Each end leg of the walker rides on a small crank that a coupling rod pulls round at 79 rpm. Take the fixed axle's root shoulder as zero, outward positive.
- Axle: steel, 3.925 mm across, ends at 6.8. An M2.5 button-head screw in its end, head 4.7 mm across and 1.4 high, keeps the crank on.
- Leg stud: parallel to the axle at 5.5 mm, M2.5 end 3.7 mm long (1 mm of plain relief under the shoulder, then 2.7 mm of thread), shoulder 5.4 mm across. It screws in from outside, with its shoulder at 8.25.
- The coupling rod sweeps across the axle just outside 8.25, so nothing may stand beyond that plane.

A knock on the foot tilts the crank with 0.65 N m. The rod jerks it twice a turn, so wear matters. Greased, indoors, 120 a year.

The tilt of 0.65 N m has to be held by the bore alone, so the hub is made as long as the space allows: 8.2 mm, starting 0.05 mm off the root shoulder. The running bore is about 6.3 mm long, and its edge pressure is about 6 x 650 / (4 x 6.3²) = 25 MPa.

The part is milled from 7075-T6 and hard anodised, which gives the 4 mm bore a wearing skin against the steel axle. The coating takes 0.025 mm and leaves 0.05 mm of play. The thread is masked.

The arm is 3.7 mm thick, to use the stud's whole thread, with ends of 3.5 and 2.75 mm radius. A recess, 5 mm across and 1.6 mm deep, sinks the screw's head below the rod's plane. The axle stands 0.15 mm proud of the recess floor, so the screw tightens on steel and the crank stays free. The hub is 6 mm across, with a 1 mm wall.

CAD program (CadQuery, mm):

```python
"""End crank. The arm's outer face is z = 0. The hub runs on the axle."""

from math import acos, cos, degrees, radians, sin
import cadquery as cq

PLAY = 0.05  # between faces that turn on each other
FLOAT = 0.15  # left over in a stack of gears or eyes, for their tolerances
LEAD = 0.3
THROW = 5.5
LINK_T = 1.2
PIN_THREAD = 2.5
PIN_THREAD_L = 3.7
WASHER_T = 0.5
HOUSING_OUT = 45
RAIL_T = 3
FLANGE_T = 1
COLLAR_L = 4.4
WEB_T = 2
END_HUB_D, END_ARM_T, END_R, END_TIP_R = 6, PIN_THREAD_L, 3.5, 2.75
AXLE_D = 4
AXLE_L = 8.7
AXLE_RECESS_D = 5
RAIL_Y = HOUSING_OUT + FLANGE_T
RAIL_OUT = RAIL_Y + RAIL_T
HUB_Y = RAIL_OUT + COLLAR_L + 2 * PLAY
FRONT_LINK_Y = HUB_Y + PLAY
LAYER = LINK_T + WASHER_T + 2 * PLAY
REAR_LINK_Y = FRONT_LINK_Y + LAYER
WEB_Y = REAR_LINK_Y + LAYER
WEB_FACE_Y = WEB_Y + WEB_T
ROD_Y = WEB_FACE_Y + WASHER_T + 2 * PLAY
ARM_FACE_Y = ROD_Y - WASHER_T - 2 * PLAY
AXLE_ROOT_L = WASHER_T + PLAY + LINK_T + FLOAT  # of an axle: room for a washer and an eye
AXLE_RECESS = ARM_FACE_Y - RAIL_OUT - AXLE_L + FLOAT


def polar(r, angle, centre=(0, 0)):
    return centre[0] + r * cos(radians(angle)), centre[1] + r * sin(radians(angle))


def arm_outline(length, r0, r1):
    """Two round ends joined by their tangents, along x."""
    lean = degrees(acos((r0 - r1) / length))
    return (
        cq.Workplane("XY")
        .moveTo(*polar(r0, lean))
        .threePointArc((-r0, 0), polar(r0, -lean))
        .lineTo(*polar(r1, -lean, (length, 0)))
        .threePointArc((length + r1, 0), polar(r1, lean, (length, 0)))
        .close()
    )


END_HUB_Z = RAIL_OUT + AXLE_ROOT_L + PLAY - ARM_FACE_Y

hub = cq.Workplane("XY", origin=(0, 0, END_HUB_Z)).circle(END_HUB_D / 2).extrude(-END_ARM_T - END_HUB_Z)

crank = (
    arm_outline(THROW, END_R, END_TIP_R)
    .extrude(-END_ARM_T)
    .union(hub)
    .faces(">Z")
    .workplane(origin=(0, 0, 0))
    .cboreHole(AXLE_D, AXLE_RECESS_D, AXLE_RECESS)
    .pushPoints([(THROW, 0)])
    .hole(PIN_THREAD)
    .faces("<Z")
    .edges(cq.selectors.RadiusNthSelector(0))
    .chamfer(LEAD)
)

result = crank
```
